- Guides the pull rod where it leaves the barrel of a robot's spring balancer.
- Rod: 69.9 mm, hard-chromed, with 262 mm of stroke at up to 0.7 m/s.
- Housing: a neck of 82 mm bore, 70 mm long and 104 mm across at its inner end. From the outer end, a wiper takes the first 7 mm, and the next 8 mm must stay open as a grease room.
- It can only be put in from the inner end; there the springs leave 112 mm free.
- Side load: about 1.3 kN from the barrel's own weight in hard moves.
- Regreased at service. 400 wanted per year.

Bronze on hard chrome tolerates thin grease and some dust, so the bush is turned from cast phosphor bronze tube. Over half of it still becomes chips, because of the flange, but that is far less waste than from solid bar. The pressure is low: 1,300 N over 70 × 60 mm is 0.3 MPa.

Wiper and grease room leave 55 mm of the neck, and the bush fills all of it. Outside it measures 82.09 mm for a press fit. A flange, 92 mm across and 5 thick, lands on the neck's inner end, so the press stops at the right depth and the grease room stays open. It also adds 5 mm of guide and clears the springs.

The bore is turned to 70.1 mm. Pressing in closes it somewhat, and the rod keeps a running clearance without reaming in place. Chamfers of 1 mm lead in the bush and the rod.

The model, in OpenSCAD:

```openscad
// Guide bush. z runs inward from its end at the grease room, which lies 15 mm from the neck's outer end.

$fn = 192;

LEAD_IN = 1;
PRESS = 0.09;
PISTON_ROD = 70;
GUIDE_D = 82;
GUIDE_L = 70;
WIPER_W = 7;
GREASE_ROOM = 8;

BUSH_L = GUIDE_L - WIPER_W - GREASE_ROOM;
BUSH_R = (GUIDE_D + PRESS) / 2;
FLANGE_R = (GUIDE_D + 10) / 2;
FLANGE_T = 5;
BORE_R = (PISTON_ROD + 0.1) / 2;  // the bore closes to size as it is pressed in
TOP = BUSH_L + FLANGE_T;

// The half section from corners [r, z], with a lead-in on every outer corner and at both ends of the bore.
GUIDE_BUSH = [
    [BUSH_R - LEAD_IN, 0],
    [BUSH_R, LEAD_IN],
    [BUSH_R, BUSH_L],
    [FLANGE_R - LEAD_IN, BUSH_L],
    [FLANGE_R, BUSH_L + LEAD_IN],
    [FLANGE_R, TOP - LEAD_IN],
    [FLANGE_R - LEAD_IN, TOP],
    [BORE_R + LEAD_IN, TOP],
    [BORE_R, TOP - LEAD_IN],
    [BORE_R, LEAD_IN],
    [BORE_R + LEAD_IN, 0]
];

rotate_extrude()
    polygon(GUIDE_BUSH);
```
